The 10 kV room of a substation has a double door. This is the right leaf seen from outside, which carries the lock and holds the other leaf shut. Distances are from the doorway's middle, heights above the foundation, depths from the door's face.

- The hinge post is at 1105 mm, the floor at 103 mm and the head at 2000 mm. The other leaf ends 3 mm left of the middle.
- Stops, and a lip on the other leaf, lie 30 mm deep. Just in front of that depth, foam 4.5 mm thick lines post and head, and the leaf's edges squeeze it.
- Two hinges have flat plates reaching 102 mm in from the post, at 420 and 1847 mm. Their axis is 12 mm in front of the face; the leaf opens 180°.
- A 16 mm lock spindle passes through at 65 mm, height 1100 mm, and an M18 cylinder lock at 83 mm, height 1145 mm.
- Lock rods of 20 x 4 mm slide down at 47 mm and up at 83 mm, both 22 mm deep, and need guiding.
- An 8 mm wind hook drops from inside through the open leaf's lower edge, 200 mm from the hinge axis and 18 mm deep.
- Wind 1 kPa, IP23, 120 a year.

Stops and lip lie 30 mm behind the face, so the leaf is a tray of 2 mm sheet with all four edges folded back 30 mm. The folds meet the stops, stiffen the sheet against wind and leave room inside for the lock's rods. DC01 takes the tight 2 mm bends, and its smooth surface suits the coating.

Against 1 kPa of suction the folds alone are too weak, though. The free edge is held only at its ends, by the rods. It takes half the leaf's load and, through the lip, half that of the other leaf, which has no lock: 1.1 kN/m over 1.889 m, or 490 N m. The fold with 60 mm of sheet has a section modulus of about 510 mm³, which gives 960 MPa, and DC01 yields at 280 MPa at most. So two upright 50 x 25 x 2 mm tubes of S235 stand side by side in the tray, with their wide sides on the sheet, 110 to 210 mm from the doorway's middle, where they clear the lock and its rods. They reach 27 mm deep, 3 mm short of the stops, and end 3 mm from the upper and lower folds, clear of the bends. The tubes alone carry the 490 N m at about 110 MPa.

At 1099 x 1889 mm the leaf has 3 mm to the post and to the head, 5 mm to the floor and 6 mm to the other leaf.

The folded edges guide the rods as well: slots of 20.6 x 4.6 mm at top and bottom leave 0.3 mm on each side, so no separate guides are needed. The spindle gets a 17 mm hole and the cylinder lock a 19 mm one. The hook's hole in the lower edge is 10 mm, loose enough to find with the door swinging in the wind.

The blank is laser-cut with its corners relieved, then folded. Tubes, hinges and lock case are welded on, the tubes in short runs along their outer sides and to each other.

The model, in CadQuery:

```python
"""Rear main leaf. x is 0 at the leaf's middle, 552.5 mm right of the doorway's; y is 0 on its face; z is 0 at its lower edge, 108 mm above the foundation."""

import cadquery as cq

MODULE_W = 2500
HALF_W = MODULE_W / 2
SKIN_T = 2
WALL_TOP = 2190
TUBE = 40
LINTEL_Z = WALL_TOP - TUBE
STUD_X = HALF_W - SKIN_T - TUBE / 2
POST_W = 145
END_DOORWAY = MODULE_W - 2 * POST_W
LEAF_T, LEAF_D, LEAF_Z, LEAF_GAP = 2, 30, 108, 3
HEADER_H = 150  # over the rear doors
REAR_LEAF = (END_DOORWAY / 2 - 2 * LEAF_GAP, LINTEL_Z - LEAF_GAP - LEAF_Z - HEADER_H)
LOCK_X = 65
LOCK_Z = 1100
SPINDLE_D = 16
CAM_PIN = 18
ROD_W = 20
ROD_T = 4
ROD_Y, FOOT_ROD_X, HEAD_ROD_X = HALF_W - STUD_X, LOCK_X - CAM_PIN, LOCK_X + CAM_PIN
ROD_GUIDE = (ROD_W + 0.6, ROD_T + 0.6)
KEY_LOCK_THREAD = 18
KEY_LOCK_Z = 45
STAY_HOLE = 8.6
STAY_EYE = (200, 18)
STIFFENER, STIFFENER_XS = (50, 25, 2), (135, 185)  # upright tubes of S235, from the doorway's middle; they hold the free edge against suction


def block(width, depth, z0, z1, y0=0):
    return (
        cq.Workplane("XY", origin=(0, y0, z0))
        .box(width, depth, z1 - z0, centered=(True, False, False))
    )


def tray(width, height, depth, t):
    """A sheet with its face on y = 0 and four edges folded back, the corners relieved."""
    relief = 2.5 * t
    sides = (
        block(width, depth, relief, height - relief)
        .edges("|Z and <Y").fillet(2 * t)
        .cut(
            block(width - 2 * t, depth, relief, height - relief, y0=t)
            .edges("|Z and <Y").fillet(t)
        )
    )
    ends = (
        block(width - 2 * relief, depth, 0, height)
        .edges("|X and <Y").fillet(2 * t)
        .cut(
            block(width - 2 * relief, depth, t, height - t, y0=t)
            .edges("|X and <Y").fillet(t)
        )
    )
    return sides.union(ends)


def stiffener(x, height):
    """An upright tube on the sheet's inside, its ends clear of the bends."""
    width, depth, t = STIFFENER
    low, high = 2.5 * LEAF_T, height - 2.5 * LEAF_T
    return (
        block(width, depth, low, high, y0=LEAF_T)
        .cut(block(width - 2 * t, depth - 2 * t, low, high, y0=LEAF_T + t))
        .translate((x, 0, 0))
    )


width, height = REAR_LEAF
hinge = width / 2 + LEAF_GAP

stay_hole = (
    cq.Workplane("XY")
    .center(hinge - STAY_EYE[0], STAY_EYE[1])
    .circle((STAY_HOLE + 1.4) / 2)
    .extrude(2 * LEAF_T, both=True)
)
spindle_hole = (
    cq.Workplane("XZ")
    .center(LOCK_X - hinge, LOCK_Z - LEAF_Z)
    .circle((SPINDLE_D + 1) / 2)
    .extrude(2 * LEAF_T, both=True)
)
foot_rod_window = (
    cq.Workplane("XY")
    .center(FOOT_ROD_X - hinge, ROD_Y)
    .rect(*ROD_GUIDE)
    .extrude(2 * LEAF_T, both=True)
)
head_rod_window = (
    cq.Workplane("XY", origin=(0, 0, height))
    .center(HEAD_ROD_X - hinge, ROD_Y)
    .rect(*ROD_GUIDE)
    .extrude(2 * LEAF_T, both=True)
)
key_lock_hole = (
    cq.Workplane("XZ")
    .center(HEAD_ROD_X - hinge, LOCK_Z + KEY_LOCK_Z - LEAF_Z)
    .circle((KEY_LOCK_THREAD + 1) / 2)
    .extrude(2 * LEAF_T, both=True)
)

result = (
    tray(width, height, LEAF_D, LEAF_T)
    .union(stiffener(STIFFENER_XS[0] - hinge, height))
    .union(stiffener(STIFFENER_XS[1] - hinge, height))
    .cut(stay_hole)
    .cut(spindle_hole)
    .cut(foot_rod_window)
    .cut(head_rod_window)
    .cut(key_lock_hole)
)
```
